- Keeps grit larger than about 1.5 mm out of the valve of a cattle drinking bowl.
- Datum: the rear face of the valve's hexagon; x upstream, on the valve axis.
- Mount: a neck, Ø11.7, from x = 0 to 2, then a land, Ø12.5, to x = 4.5 with a chamfered end.
- Passage to protect: Ø5, up to 15 l/min.
- Surroundings: a Ø19 bore round the valve axis. It opens into an upright Ø19 bore whose axis is at x = 6.5 and whose far wall is at x = 16. Water must still get round the strainer.
- Pushed on and pulled off by hand for rinsing; no tools.
- Cold mains water; 20,000 a year.

A thimble over the land needs no extra fastener. It is injection moulded in polypropylene, which flexes enough for a snap and doesn't corrode.

Eight slits run its whole length and divide the wall into fingers joined at the closed end. They do two jobs. They strain, being 1 mm wide at the open end and about 1.2 mm at the closed end, where draft widens them. They also let the fingers spread, so that barbs 0.3 mm high pass over the 12.5 mm land and close into the neck. The barbs' upstream faces slope at about 30° to the axis, from the full 0.3 mm at 1.4 mm from the open end to nothing at 1.9 mm. Square faces would lock behind the land, and behind the same step on the mould core; on the slope, a pull spreads the fingers, both on the neck and on the core. A finger is about 4.3 mm wide and bends over 7.4 mm, so with a stiffness of 1,400 MPa it takes 3 × 1,400 × 0.62 × 0.3 / 7.4³ = 2 N to spread it by 0.3 mm. For all eight, at a friction of 0.3, the pull is about 16 × tan(31° + 17°) = 18 N, which a hand gives easily.

The thimble is 10 mm long with a 1.2 mm wall. Beyond the land, the slits in its side give 8 × 1 × 4.3 = 34 mm², against 20 mm² for the 5 mm passage, so it isn't the narrowest place when clean. Its outside is 14.9 mm, leaving 2 mm all round in the bore, and its end stays 6 mm from the far wall.

CAD program (CadQuery, mm):

```python
"""Strainer. A slit thimble that keeps grit out of the valve; its fingers snap into the neck behind the land.

The open end is at z = 0, and z runs upstream: it is the brief's x."""

import math

import cadquery as cq

DEEP_DRAFT = 0.6
RELIEF_W = 2
NIPPLE_D = 12.5
NIPPLE_L = 4.5
STRAINER_L, STRAINER_WALL, BARB, SLIT_W, SLITS = 10, 1.2, 0.3, 1, 8
BARB_SLOPE = 0.5  # length of the barb's upstream slope, on which a pull spreads the fingers

bore = NIPPLE_D / 2

# Half section (radius, z): ceiling, bore, barb, then the outside
thimble = (
    cq.Workplane("XZ")
    .polyline(
        [
            (0, STRAINER_L - STRAINER_WALL),
            (bore - 0.2, STRAINER_L - STRAINER_WALL),
            (bore, NIPPLE_L - 1),
            (bore, RELIEF_W - 0.1),
            (bore - BARB, RELIEF_W - 0.1 - BARB_SLOPE),
            (bore - BARB, 1),
            (bore, 0),
            (bore + STRAINER_WALL, 0),
            (bore + STRAINER_WALL - 0.2, STRAINER_L),
            (0, STRAINER_L),
        ]
    )
    .close()
    .revolve(360, (0, 0, 0), (0, 1, 0))
)

# Each slit widens upwards by the draft on every side
spread = 2 * STRAINER_L * math.tan(math.radians(DEEP_DRAFT))
slit = (
    cq.Workplane("XY")
    .rect(bore * 2 / 3, SLIT_W)
    .workplane(offset=STRAINER_L)
    .rect(bore * 2 / 3 + spread, SLIT_W + spread)
    .loft(ruled=True)
    .val()
)
slits = (
    cq.Workplane("XY")
    .polarArray(bore, 0, 360, SLITS)
    .eachpoint(lambda loc: slit.moved(loc))
)

result = thimble.cut(slits)
```
